Under a drone's lower plate, 41 mm above the leg's pivot, this part carries one retracting leg with its servo; from that pivot, a 4 mm screw through a leg head 24 mm wide, the servo's axis lies 56 mm outboard and 7 mm up. A crank bush, 14 mm outside with a 20 mm flange, sits on that axis from 21.1 to 33.1 mm aside of the leg's middle and takes 700 N in a hard landing; the standard servo's ears, holes 49.5 x 10 mm, seat at 42.5 mm, and the crank's tail needs a stop 15 mm outboard of that axis and 9 mm up. Two tubes lie 28 mm above the pivot, a 12 mm one fore and aft, 2 mm inboard, and a 10 mm one crosswise, ending 11 mm inboard; four 3 mm thread-forming screws come down through the plate, two of them 20 mm inboard and 9.5 mm to either side of the leg's middle, two 8.5 mm outboard and 6.5 mm to either side; 10,000 a year.

So many seats in fixed relation favour a single moulding over a built-up bracket. It is PA6-GF30, drawn from its roof, with walls of about 3 mm hanging down and side cores for the cross holes and the servo's seat.

Two cheeks, 30.6 mm over their outsides at the pivot, straddle the leg. The landing load comes in at the crank, so the bush gets a pedestal with 3 mm of wall, 2 mm at the crown under a pocket in the roof, tied by two webs to the servo's wall. Its seat is moulded undersize and reamed, because a drafted hole would not hold a bush. A rib 2.6 mm thick hangs from the roof as the stop for the crank's tail, which keeps that torque off the servo.

Both tubes are bonded in sleeves and located by 2.5 mm spring pins; the crosswise seat is 22 mm deep. Pockets in the roof keep the plastic even above each sleeve. A 7.6 mm hole through the cheek lets a driver reach the crank's screw.

CAD program (CadQuery, mm):

```python
"""Leg mount, drawn in its place on the drone: x runs outboard from the drone's middle, y aside from the leg's middle toward the servo, and z up from the ground. The leg's pivot is at (82, 0, 363)."""

import math
import cadquery as cq

DRAFT = 1
DEEP_DRAFT = 0.6
PILOT_3, PILOT_25 = 2.4, 2.0  # for thread-forming screws
LEAD_IN = 0.3
SPRING_PIN_D = 2.5
DECK = 407
LOWER_T = 3
GLUE_GAP = 0.05
PIVOT_HOLE = 4.1
BOSS_D = 6.6
LEG_X = 82
LEG_Z = 363
SKID_X = 248.5
CAP_D = 25
SKID_Z = CAP_D / 2
SPLAY = math.atan2(SKID_X - LEG_X, LEG_Z - SKID_Z)
LEG_SOCKET_W = 24
LEG_PIN = 42
SERVO_AT = (138, 370)
PAST_CENTRE, TAIL_L, TAIL_W, TAIL_ANGLE, STOP_T = 3, 16, 6, 150, 2.6  # the crank's tail and its stop
SERVO_L = 40.4
SERVO_W = 20
SERVO_EAR_T = 2.5
SERVO_HOLES = (49.5, 10)
SERVO_AXIS = 10.1
SERVO_UP = 10
SERVO_COLLAR = 1.6
SPLINE_H = 4.2
SPLINE_GRIP = 4
CRANK_T = 5
PIN_L = 3.2
BEARING_OD = 14
BEARING_L = 12
BEARING_FLANGE = (20, 1)
CRANK_JOURNAL = (11.93, 12.8)
CRANK_Y = LEG_SOCKET_W / 2 + PIN_L + 0.2
JOURNAL_END = CRANK_Y + CRANK_T + CRANK_JOURNAL[1]
BEARING_Y = JOURNAL_END - 0.1 - BEARING_FLANGE[1]  # the underside of the bush's flange
SERVO_Y = JOURNAL_END - SPLINE_GRIP + SPLINE_H + SERVO_COLLAR + SERVO_UP  # the underside of the ears
MOUNT_TOP, MOUNT_WALL, MOUNT_IN, MOUNT_OUT, MOUNT_STEP, MOUNT_HALF = DECK - LOWER_T, 3, 69, 159, 93, 15.3
MOUNT_SCREWS, DRIVER_HOLE, SERVO_BOSS = [(x, side * y) for x, y in ((62, 9.5), (90.5, 6.5)) for side in (-1, 1)], 7.6, 6.5
SLEEVE_WALL, TIE_MOUTH, TIE_SEAT, TIE_PIN = 2, 49, 71, 56  # the seats of gear rail and tie tube
PIN_AT = (LEG_X + LEG_PIN * math.sin(SPLAY), LEG_Z - LEG_PIN * math.cos(SPLAY))
CRANK_WAY = math.atan2(PIN_AT[1] - SERVO_AT[1], PIN_AT[0] - SERVO_AT[0]) + math.radians(PAST_CENTRE)
TAIL_WAY = CRANK_WAY + math.radians(TAIL_ANGLE)
TAIL_AT = (SERVO_AT[0] + TAIL_L * math.cos(TAIL_WAY), SERVO_AT[1] + TAIL_L * math.sin(TAIL_WAY))
RAIL_D = 12
GEAR_RAIL = (80, 391)
TIE_D = 10
ENDS = (-1, 1)


def lean(height):
    return abs(height) * math.tan(math.radians(DEEP_DRAFT))


def drafted(outline, start, end, angle=DRAFT):
    """A prism of a flat outline from z = start down to z = end, which narrows by the draft angle."""
    return outline.extrude(start - end, taper=angle).mirror("XY").translate((0, 0, start))


def socket(diameter, floor, mouth):
    """A moulded seat, about x, in which a tube is bonded: drafted, with a lead-in."""
    way, r = math.copysign(1, mouth - floor), diameter / 2 + GLUE_GAP
    wide = r + lean(mouth - floor)
    return (
        cq.Workplane("XY")
        .polyline([(floor, 0), (floor, r), (mouth - LEAD_IN * way, wide), (mouth, wide + LEAD_IN), (mouth, 0)])
        .close()
        .revolve(360, (0, 0, 0), (1, 0, 0))
    )


def saddle(workplane, middle, radius):
    """The section of a round seat that hangs from the mount's roof."""
    (u, z), wide = middle, radius + lean(MOUNT_TOP - middle[1])
    return (
        workplane.moveTo(u - radius, z)
        .lineTo(u - wide, MOUNT_TOP)
        .lineTo(u + wide, MOUNT_TOP)
        .lineTo(u + radius, z)
        .threePointArc((u, z - radius), (u - radius, z))
        .close()
    )


def mount_bore(side):
    """One half of the gear rail's seat."""
    bore = socket(RAIL_D, 0, MOUNT_HALF + lean(GEAR_RAIL[1] - LEG_Z) + 0.1)
    return bore.rotate((0, 0, 0), (0, 0, 1), 90 * side).translate((GEAR_RAIL[0], 0, GEAR_RAIL[1]))


def tie_bore():
    return socket(TIE_D, TIE_SEAT, TIE_MOUTH - 0.01).translate((0, 0, GEAR_RAIL[1]))


top, wall, seat, near = MOUNT_TOP, MOUNT_WALL, SERVO_Y - SERVO_EAR_T, BEARING_Y - BEARING_L + BEARING_FLANGE[1]
low, foot, taper = SERVO_AT[1] - SERVO_W / 2 - 4, LEG_Z - 28, lean(top - LEG_Z)
pedestal, tail_z = BEARING_OD / 2 + wall, TAIL_AT[1] + TAIL_W / 2
half = MOUNT_HALF + taper
servo_x = SERVO_AT[0] + SERVO_AXIS - SERVO_L / 2


def wall_section(y0, y1, flat=False):
    """A wall that hangs from the roof and is y0 to y1 thick at the pivot's height; the servo's seat has no draft."""
    bottom = foot - 1
    shift = lean(top - bottom) - taper
    points = [
        (y0 - taper, top),
        (y0 + shift, bottom),
        (y1 if flat else y1 - shift, bottom),
        (y1 if flat else y1 + taper, top),
    ]
    return cq.Workplane("YZ").polyline(points).close().extrude(MOUNT_OUT + 1)


def hanging_wall(outline, *section):
    return cq.Workplane("XZ").polyline(outline).close().extrude(2 * seat, both=True).intersect(wall_section(*section))


plain = [(MOUNT_IN, top), (MOUNT_IN + 2, LEG_Z - 6), (LEG_X + 8, foot), (LEG_X + 26, foot), (MOUNT_OUT - 19, low), (MOUNT_OUT - 4, top)]
step = [(MOUNT_STEP - 0.4, top), (MOUNT_STEP + 0.6, low), (MOUNT_STEP + wall - 0.2, low), (MOUNT_STEP + wall + 0.6, top)]
short = [*plain[:2], (LEG_X - 4, LEG_Z - 11), (MOUNT_STEP - 6, LEG_Z - 11), *step[2:]]
servo_wall = [*step[:2], (MOUNT_OUT - 4, low), (MOUNT_OUT - 1, low + 3), (MOUNT_OUT, top)]
bearing_wall = [(MOUNT_STEP + 1, top), (MOUNT_STEP + 1.5, SERVO_AT[1] - pedestal), (SERVO_AT[0], SERVO_AT[1] - pedestal), (TAIL_AT[0] + 0.8, tail_z + 1), (TAIL_AT[0] + 1.1, top)]

mount = (
    hanging_wall(plain, -MOUNT_HALF, wall - MOUNT_HALF)
    .union(hanging_wall(short, MOUNT_HALF - wall, MOUNT_HALF))
    .union(hanging_wall(servo_wall, seat - wall, seat, True))
    .union(hanging_wall(bearing_wall, near, near + wall))
)

# the step from cheek to servo wall
mount = mount.union(cq.Workplane("XZ", origin=(0, seat, 0)).polyline(step).close().extrude(seat - MOUNT_HALF + 1))

# pedestal for the crank's bush
mount = mount.union(saddle(cq.Workplane("XZ"), SERVO_AT, pedestal).extrude(-seat).intersect(wall_section(near, BEARING_Y)))

# tie it to the servo wall
web_w = seat - BEARING_Y
webs = cq.Workplane("XY").center(SERVO_AT[0], BEARING_Y - 1 + web_w / 2).rarray(BEARING_OD + wall, 1, 2, 1).rect(STOP_T, web_w)
mount = mount.union(drafted(webs, top - 1, SERVO_AT[1] + SERVO_W / 2 + 2, DEEP_DRAFT))

mount = mount.union(saddle(cq.Workplane("XZ"), GEAR_RAIL, RAIL_D / 2 + SLEEVE_WALL).extrude(MOUNT_HALF - 1, both=True))

# inner wall
mount = mount.union(
    cq.Workplane("XZ")
    .polyline([plain[0], (MOUNT_IN + 0.6, GEAR_RAIL[1] - 1), (MOUNT_IN + wall + 1, GEAR_RAIL[1] - 1), (MOUNT_IN + wall + 1, top)])
    .close()
    .extrude(MOUNT_HALF - 1, both=True)
)

mount = mount.union(
    saddle(cq.Workplane("YZ", origin=(TIE_MOUTH, 0, 0)), (0, GEAR_RAIL[1]), TIE_D / 2 + SLEEVE_WALL).extrude(GEAR_RAIL[0] - TIE_MOUTH)
)

# roof
roof = [
    (TIE_MOUTH + 1, -TIE_D / 2 - 1),
    (TIE_PIN + 2, 1 - half),
    (MOUNT_OUT - 6, 1 - half),
    (MOUNT_OUT - 1, seat - 1),
    (MOUNT_STEP + 1, seat - 1),
    (MOUNT_STEP + 1, half - 1),
    (TIE_PIN + 2, half - 1),
    (TIE_MOUTH + 1, TIE_D / 2 + 1),
]
mount = mount.union(cq.Workplane("XY", origin=(0, 0, top)).polyline(roof).close().extrude(-wall))

boss = cq.Solid.makeCone(BOSS_D / 2 - 0.15, BOSS_D / 2, 8, pnt=cq.Vector(0, 0, -8))
screws = cq.Workplane("XY", origin=(0, 0, top)).pushPoints(MOUNT_SCREWS)
mount = mount.union(screws.eachpoint(lambda loc: boss.moved(loc), True))
mount = mount.cut(screws.circle(PILOT_3 / 2).extrude(-8))

# give the servo's screws their length
ribs = (
    cq.Workplane("XY")
    .center(servo_x, seat - 1 - (SERVO_BOSS - 1) / 2)
    .rarray(SERVO_HOLES[0], 1, 2, 1)
    .rect(BOSS_D - 1, SERVO_BOSS - 1)
)
mount = mount.union(drafted(ribs, top - 1, low + 3, DEEP_DRAFT))

stop_w = near + wall - CRANK_Y
stop = cq.Workplane("XY").center(TAIL_AT[0], CRANK_Y - 0.5 + stop_w / 2).rect(STOP_T, stop_w)
mount = mount.union(drafted(stop, top - 1, tail_z, DEEP_DRAFT))

# keeps the wall even over each seat
for (x, y), size, floor in (
    ((SERVO_AT[0], (near + BEARING_Y) / 2), (BEARING_OD + 1, BEARING_Y - near - 2 * wall + 1), SERVO_AT[1] + pedestal - 1),
    ((GEAR_RAIL[0] - 0.8, 0), (RAIL_D + 1.5, 2 * (MOUNT_HALF - wall)), GEAR_RAIL[1] + RAIL_D / 2 + SLEEVE_WALL),
    (((TIE_MOUTH + MOUNT_IN + wall) / 2, 0), (MOUNT_IN - TIE_MOUTH - 2, TIE_D), GEAR_RAIL[1] + TIE_D / 2 + SLEEVE_WALL),
):
    pocket = cq.Workplane("XY").center(x, y).placeSketch(cq.Sketch().rect(*size).vertices().fillet(1))
    mount = mount.cut(drafted(pocket, top, floor))

# the bush's seat, with room for its flange
flange_r, flange_t = SERVO_W / 2 + 0.2, BEARING_FLANGE[1]
mount = mount.cut(
    cq.Workplane("XY", origin=(SERVO_AT[0], BEARING_Y, SERVO_AT[1]))
    .polyline([
        (0, -BEARING_L),
        (BEARING_OD / 2, -BEARING_L),
        (BEARING_OD / 2, -flange_t),
        (BEARING_OD / 2 + flange_t, 0),
        (flange_r, 0),
        (flange_r, flange_t),
        (0, flange_t),
    ])
    .close()
    .revolve(360, (0, 0, 0), (0, 1, 0))
)

# servo window and its screw holes
servo_plane = cq.Workplane("XZ", origin=(servo_x, seat, SERVO_AT[1]))
mount = mount.cut(servo_plane.rect(SERVO_L + 0.5, SERVO_W + 0.5).extrude(SERVO_BOSS).edges("|Y").fillet(1))
mount = mount.cut(servo_plane.rarray(*SERVO_HOLES, 2, 2).circle(PILOT_25 / 2).extrude(SERVO_BOSS))

# for the driver of the crank's screw
mount = mount.cut(cq.Workplane("XZ", origin=(SERVO_AT[0], -half, SERVO_AT[1])).circle(DRIVER_HOLE / 2).extrude(-2 * wall))

mount = mount.cut(cq.Workplane("XZ", origin=(LEG_X, 0, LEG_Z)).circle(PIVOT_HOLE / 2).extrude(half, both=True))

for bore in (tie_bore(), *[mount_bore(side) for side in ENDS]):
    mount = mount.cut(bore)

mount = mount.cut(
    cq.Workplane("XY", origin=(0, 0, top))
    .pushPoints([(GEAR_RAIL[0], 0), (TIE_PIN, 0)])
    .circle(SPRING_PIN_D / 2)
    .extrude(-(top - GEAR_RAIL[1] + RAIL_D))
)

result = mount
```
